Carries the turning half of a drone's direct-drive rotor motor. z runs along the axis from the motor's mounting face, in mm.

- Two ball bearings, 25 bore, 7 wide, at z = 4 to 11 and 43 to 50.
- The rotor bell's hub, bore 24.96, sits at z = 50 to 59. Torque goes from bell to blades directly, not through this part.
- Above the bell, a recess 29.1 across is free up to z = 62.
- A fixed tube of 19.05 outside diameter passes through the middle in half of the motors.
- A cover closes the lower end at z = 0.
- Thrust: up to 240 N, when one rotor carries a whole corner, pulling the bell off the bearings or pressing it on.
- Tilting moment when the aircraft pitches: 21 N·m.
- Wet, with chemical mist. 240,000 a year.

Thrust must be held both ways and a still tube must pass, so this is a hollow shaft with a head at one end and a circlip at the other. It is turned from 303 stainless, which cuts freely and stands the wet.

- The outside is 25 mm for the bearings. In the 24.96 mm hub that gives a 0.04 mm press fit.
- The 20.5 mm bore leaves 0.7 mm all round the fixed tube.
- At the upper bearing, 21,000 N·mm / 840 mm³ = 25 MPa, so the 2.25 mm wall is ample.
- A head of 29 × 2.5 mm lies on the bell, so the bell can't pull off over it.
- The groove, 1.3 mm wide and 23.9 across, ends at z = 4. Its ring bears on the lower bearing when thrust pulls outward. The wall there is still 1.7 mm, where little bending remains.
- The end stops at z = 0.7, clear of the cover.

The model, in build123d:

```python
"""Rotor shaft."""

from build123d import *

BELL_TOP = 59
SHAFT_D = 25
SHAFT_BORE = 20.5
SHAFT_HEAD = 29
BEARING_Z = (4, 43)


def outline(points, radius=0):
    """A closed sketch through (x, y) or (x, y, corner radius)."""
    area = sum(a[0] * b[1] - a[1] * b[0] for a, b in zip(points, [*points[1:], points[0]]))
    with BuildSketch(mode=Mode.PRIVATE) as sketch:
        Polygon(*[tuple(p[:2]) for p in points][::1 if area > 0 else -1], align=None)
        for p in points:
            if r := p[2] if len(p) > 2 else radius:
                fillet(sketch.vertices().sort_by_distance((p[0], p[1], 0))[0], r)
    return sketch.sketch.face()


def turn(profile, on=Location(), mode=Mode.ADD):
    """Revolves (radius, z) or (radius, z, corner radius) about z."""
    with BuildPart(mode=Mode.PRIVATE) as feature:
        revolve(Plane.XZ * outline(profile), Axis.Z)
    add([place * feature.part for place in (on if isinstance(on, list) else [on])], mode=mode)


SHAFT_END, GROOVE_D, GROOVE_W = 0.7, 23.9, 1.3  # groove for circlip DIN 471 25

r, groove = SHAFT_D / 2, BEARING_Z[0]
with BuildPart() as part:
    turn([(SHAFT_BORE / 2, SHAFT_END), (r - 0.5, SHAFT_END), (r, SHAFT_END + 0.5), (r, groove - GROOVE_W), (GROOVE_D / 2, groove - GROOVE_W), (GROOVE_D / 2, groove), (r, groove),
          (r, BELL_TOP), (SHAFT_HEAD / 2, BELL_TOP), (SHAFT_HEAD / 2, BELL_TOP + 2.5), (SHAFT_BORE / 2, BELL_TOP + 2.5)])

result = part.part
```
